- A gripper's replaceable finger; customers change it with a hex key.
- It must hold flat parts, and round bars of 15 to 20 mm lying along Y.
- Datum: x = 0 at the gripping face, y = 0 at mid-width, z = 0 on the jaw it stands on.
- Jaw's top: x = 0 to 15.5, 20.5 mm wide. M3 threads at (9.5, ±6), at least 4.5 mm deep; 2 mm dowels at (4, ±6), 3 mm proud.
- The opposite finger is its mirror image, 26 mm away when open and touching when shut.
- Height up to 45 mm, but every millimetre adds to the moment on the jaw's guide.
- Loads at z = 12.5: 100 N outward or sideways. Also 150 N pressed down.
- Wear from steel workpieces, dry air.
- 3,000 a year.

The moment on the guide grows with height, so I stop at 25 mm, just enough for a vee that suits the bars. Its shape is one profile along Y: milled from 6061-T6 bar lying on its side, then drilled from both ends. Hard anodising takes the wear.

The notch is 5 mm deep with flanks at 120 degrees and a 3.5 mm root. A 20 mm bar touches 5 mm above and below the middle, a 15 mm bar 3.75; both points lie on the flanks, which end at 10.4. Flat lips about 2 mm high remain for flat parts.

Behind the notch 10.5 mm is left. A 100 N push tips the finger on its outer edge with 1.25 N m. The screws stand 6 mm from that edge, so each takes about 104 N, little for an M3.

The heads sink into the top, where a hex key reaches them straight down. Dowel holes 0.02 mm over size let the finger lift off by hand and return to its place.

CAD program (build123d, mm):

```python
"""Finger."""

import math
from build123d import *

CLEAR, COUNTERBORE = {2: 2.2, 3: 3.4}, {2: 4.1, 3: 5.8}
DRILL_POINT, REAM_STOCK, REAM_RUN, LEAD_IN = 140, 0.2, 0.6, 0.3
DOWEL_D, DOWEL_L, DOWEL_SLIP = 2, 6, 0.02
DOWEL_ROOM = DOWEL_L / 2 + 0.3
JAW_W = 15.5
FINGER_D, FINGER_H, TIP_CHAMFER, LIP_CHAMFER, FINGER_EDGE = 20, 25, 2, 0.4, 0.3
NOTCH, NOTCH_ROOT, NOTCH_ANGLE, NOTCH_R = 5, 3.5, 120, 3.5
FINGER_SCREW_X, FINGER_PIN_X, FINGER_HOLES, FINGER_GRIP = 9.5, 4, 12, 20.5


def pair(pitch):
    """Two places, a pitch apart about the middle."""
    return [-pitch / 2, pitch / 2]


def facing(normal, points):
    """Places for holes in a face that looks along the normal."""
    return Locations(*[Plane(origin=point, z_dir=normal) for point in points])


def turned(profile):
    """A solid of revolution about Z from (radius, z) corners."""
    return Solid.revolve(Face(Wire.make_polygon([(r, 0, z) for r, z in profile])), 360, Axis.Z)


def stepped_hole(steps, point=False, mouth=0):
    """Cuts a hole of (diameter, depth) steps at each current place, with a drill's point and a chamfered mouth."""
    first = steps[0][0] / 2
    profile, top = [(0, 0), (first + mouth, 0)], mouth
    for d, depth in steps:
        profile += [(d / 2, -top)] * bool(top) + [(d / 2, -depth)]
        top = depth
    tip = steps[-1][0] / 2 / math.tan(math.radians(DRILL_POINT / 2)) if point else 0
    add(turned([*profile, (0, -top - tip)]), mode=Mode.SUBTRACT)


def blind_dowel_hole(d, deep):
    stepped_hole([(d, deep), (round(d - REAM_STOCK, 1), deep + REAM_RUN)], point=True, mouth=LEAD_IN)


def counterbored(size, length, grip):
    stepped_hole([(COUNTERBORE[size], length - grip), (CLEAR[size], length)])


def finger_outline():
    middle, root = FINGER_H / 2, NOTCH_ROOT / 2
    mouth = root + NOTCH * math.tan(math.radians(NOTCH_ANGLE / 2))
    with BuildSketch(mode=Mode.PRIVATE) as outline:
        Rectangle(JAW_W, FINGER_H, align=Align.MIN)
        chamfer(outline.vertices().group_by(Axis.Y)[-1].sort_by(Axis.X)[-1], TIP_CHAMFER)
        chamfer(outline.vertices().group_by(Axis.Y)[-1].sort_by(Axis.X)[0], LIP_CHAMFER)
        Polygon((0, middle - mouth), (NOTCH, middle - root), (NOTCH, middle + root), (0, middle + mouth), align=None, mode=Mode.SUBTRACT)
        fillet([v for v in outline.vertices() if abs(v.X - NOTCH) < 0.01], NOTCH_R)
    return outline.sketch


with BuildPart() as finger:
    extrude(Plane.XZ * finger_outline(), amount=FINGER_D / 2, both=True)
    chamfer(finger.faces().filter_by(Axis.Y).edges(), FINGER_EDGE)
    with facing((0, 0, 1), [(FINGER_SCREW_X, y, FINGER_H) for y in pair(FINGER_HOLES)]):
        counterbored(3, FINGER_H, FINGER_GRIP)
    with facing((0, 0, -1), [(FINGER_PIN_X, y) for y in pair(FINGER_HOLES)]):
        blind_dowel_hole(DOWEL_D + DOWEL_SLIP, DOWEL_ROOM)

result = finger.part
```
